The motor end of a small linear stage is an open, sawn aluminium profile. It needs a cover that hides the edges, keeps slot nuts from sliding out, and comes off when a user mounts the stage by that end.

Measured from the middle of the profile's end face:
- Profile 50.8 wide and 25.4 high; two 1/4-20 threads, 12.7 to either side, one 15 deep and the other 12.
- Central hollow: 16.4 wide, narrowing at 45° from 2.9 above and below the middle to 7.5 wide at 7.4, and ending at 10.5.
- In the hollow's top lies a loose 6 mm square bar, from 4.5 to 10.5 above the middle, ending 0.2 inside the face. The cover must hold that end up until the bar is screwed fast.
- No working load, only knocks in handling, indoors.
- Cover and screw heads may stand out 15 mm.
- 200 a year.

With no load to carry, the cover can be plastic. At 200 a year a printed one needs no mould. It is solid PETG, 3.6 thick, with the outline of the profile and R2 corners. The outer face prints on the bed, which makes it the smooth one, and its edge has a 0.8 chamfer for the hands.

A spigot 2.4 long enters the hollow with about 0.3 of clearance, so it locates the cover without jamming. A notch in it, 6.4 wide, takes the bar's end with 0.2 of play below it and at each side. There is a second notch opposite, so the cover fits either way up.

Two plain 6.8 holes take 1/4-20 × 1/2 button heads, which reach 9.1 into the profile. They bear on plastic, so 0.6 N m is the limit. Taking out those two screws frees the threads for an end mount.

The part in build123d (millimetres):

```python
"""End plate. The face x = 0 lies on the body's end."""

from build123d import *

UNC_CLEAR = 6.8
LEAD_IN = 0.4
GRID = 25.4
BODY_W = 2 * GRID
BODY_H = GRID
LIP = 2.2
TOP = BODY_H / 2
UNDER_LIP = TOP - LIP
BAR_W = 6
BAR_PLAY = 0.2
SPIGOT_W, SPIGOT_H, SPIGOT_L, SPIGOT_CUT = 15.8, 13, 2.4, 3.7
END_T, END_R, END_EDGE = 3.6, 2, 0.8


def spigot_section():
    """It fits the profile's hollow, and a notch in it carries the nut bar's end, either way up."""
    with BuildSketch(Plane.YZ) as section:
        Rectangle(SPIGOT_W, SPIGOT_H)
        chamfer(section.vertices(), SPIGOT_CUT)
        with Locations(*[(0, s * (UNDER_LIP - BAR_W / 2)) for s in (-1, 1)]):
            Rectangle(BAR_W + 2 * BAR_PLAY, BAR_W + 2 * BAR_PLAY, mode=Mode.SUBTRACT)
    return section.sketch


with BuildPart() as plate:
    with BuildSketch(Plane.YZ):
        RectangleRounded(BODY_W, BODY_H, END_R)
    extrude(amount=-END_T)
    chamfer(plate.faces().sort_by(Axis.X)[0].edges(), END_EDGE)
    # spigot
    extrude(spigot_section(), amount=SPIGOT_L, dir=(1, 0, 0))
    chamfer(plate.faces().sort_by(Axis.X)[-1].edges(), LEAD_IN)
    with Locations(Plane.YZ):
        with GridLocations(GRID, 0, 2, 1):
            Hole(UNC_CLEAR / 2)

result = plate.part
```
